Inside the head of a delivery robot, something has to hold up the rear of the moulded top cap above the electronics. That is this part; 3,000 a year.

Heights are from the floor, y is forward, x from the centreline. It stands on a deck with its top at z = 932 and M4 threads at (±162, -44) and (±162, -66). The cap's two bosses come down to z = 1050 at (±125, -55), and their 4.2 mm screws go in from below.

It also carries a ceiling camera, seated at z = 1050 and centred on (0, -88), with M3 threads at x = ±12. A self-adhesive light bar, 220 × 10 mm, must face rearward at y = -114, centred at z = 1038.

Keep the space over the deck open between x = ±140 for a circuit board and cables. Someone may lean a hand on the cap: take 100 N on one boss.

The open space under it makes this a bridge: two legs and a top, cut from one 2 mm sheet of 5052-H32 aluminium and bent.

The legs stand at x = ±150, outside the electronics, and turn outward into feet on the four deck screws. The top measures 40 mm from front to back at the legs. Between them it runs on rearward, 230 mm wide, to carry the camera.

Its rear edge turns down 22 mm. That flange is the seat for the light bar, and it stiffens the wide part of the top.

The worst load is 100 N on one cap screw, 25 mm from a leg. Taken as a simple beam of 300 mm, the moment is 100 × 25 × 275 / 300 = 2,290 N mm. Across the 4.6 mm screw hole, 35.4 mm of width remains, which gives 97 MPa. The alloy yields at about 190 MPa, so 2 mm is enough.

The part in CadQuery (millimetres):

```python
"""Head arch."""

import cadquery as cq

SLOT_HIGH = 250
EYE_Y = -88
DECK_T = 3
TIER = 352
FLOORS = (SLOT_HIGH, SLOT_HIGH + TIER)  # undersides of the decks
ROOF = 327  # from a floor deck to its roof deck
ROOFS = tuple(z + ROOF for z in FLOORS)
BROW_TAB_Z = 964
ARCH_HALF, ARCH_Y, ARCH_W, ARCH_Z, ARCH_T, ARCH_TAIL = 150, -55, 40, 1050, 2, -114  # arch that carries the top cap
CAP_SCREWS = [(30, 148, BROW_TAB_Z), (125, ARCH_Y, ARCH_Z)]


def pairs(points):
    """The points and their mirror images across x = 0."""
    return [(s * p[0], *p[1:]) for p in points for s in (1, -1) if s > 0 or p[0]]


near = cq.selectors.NearestToPointSelector
t, low, front, rear = ARCH_T, ROOFS[1] + DECK_T, ARCH_Y + ARCH_W / 2, ARCH_Y - ARCH_W / 2

# strap with its legs and feet
strap = (
    cq.Workplane("XZ", origin=(0, front, 0))
    .polyline([
        (0, ARCH_Z),
        (ARCH_HALF, ARCH_Z),
        (ARCH_HALF, low + t),
        (ARCH_HALF + 20, low + t),
        (ARCH_HALF + 20, low),
        (ARCH_HALF - t, low),
        (ARCH_HALF - t, ARCH_Z - t),
        (0, ARCH_Z - t),
    ])
    .close()
    .extrude(ARCH_W)
    .edges(near((ARCH_HALF, ARCH_Y, ARCH_Z)) + near((ARCH_HALF - t, ARCH_Y, low)))
    .fillet(2 * t)
    .edges(near((ARCH_HALF - t, ARCH_Y, ARCH_Z - t)) + near((ARCH_HALF, ARCH_Y, low + t)))
    .fillet(t)
    .mirror("YZ", union=True)
)

# tail with its flange turned down
tail = (
    cq.Workplane("YZ")
    .polyline([
        (rear, ARCH_Z),
        (ARCH_TAIL, ARCH_Z),
        (ARCH_TAIL, ARCH_Z - 22),
        (ARCH_TAIL + t, ARCH_Z - 22),
        (ARCH_TAIL + t, ARCH_Z - t),
        (rear, ARCH_Z - t),
    ])
    .close()
    .extrude(115, both=True)
    .edges(near((0, ARCH_TAIL, ARCH_Z)))
    .fillet(2 * t)
    .edges(near((0, ARCH_TAIL + t, ARCH_Z - t)))
    .fillet(t)
)

arch = (
    strap.union(tail)
    .edges("|Z")
    .filter(lambda e: abs(abs(e.Center().x) - 115) < 0.01 and abs(e.Center().y - rear) < 0.01)
    .fillet(8)
)

# screw holes in the feet, then the holes in the top
arch = (
    arch.copyWorkplane(cq.Workplane("XY", origin=(0, ARCH_Y, low + t)))
    .rarray(2 * ARCH_HALF + 24, ARCH_W - 18, 2, 2)
    .hole(4.5, t)
    .copyWorkplane(cq.Workplane("XY", origin=(0, 0, ARCH_Z)))
    .pushPoints(pairs([p[:2] for p in CAP_SCREWS[1:]]))
    .hole(4.6, t)
    .copyWorkplane(cq.Workplane("XY", origin=(0, 0, ARCH_Z)))
    .pushPoints(pairs([(12, EYE_Y)]))
    .hole(3.4, t)
)

result = arch
```
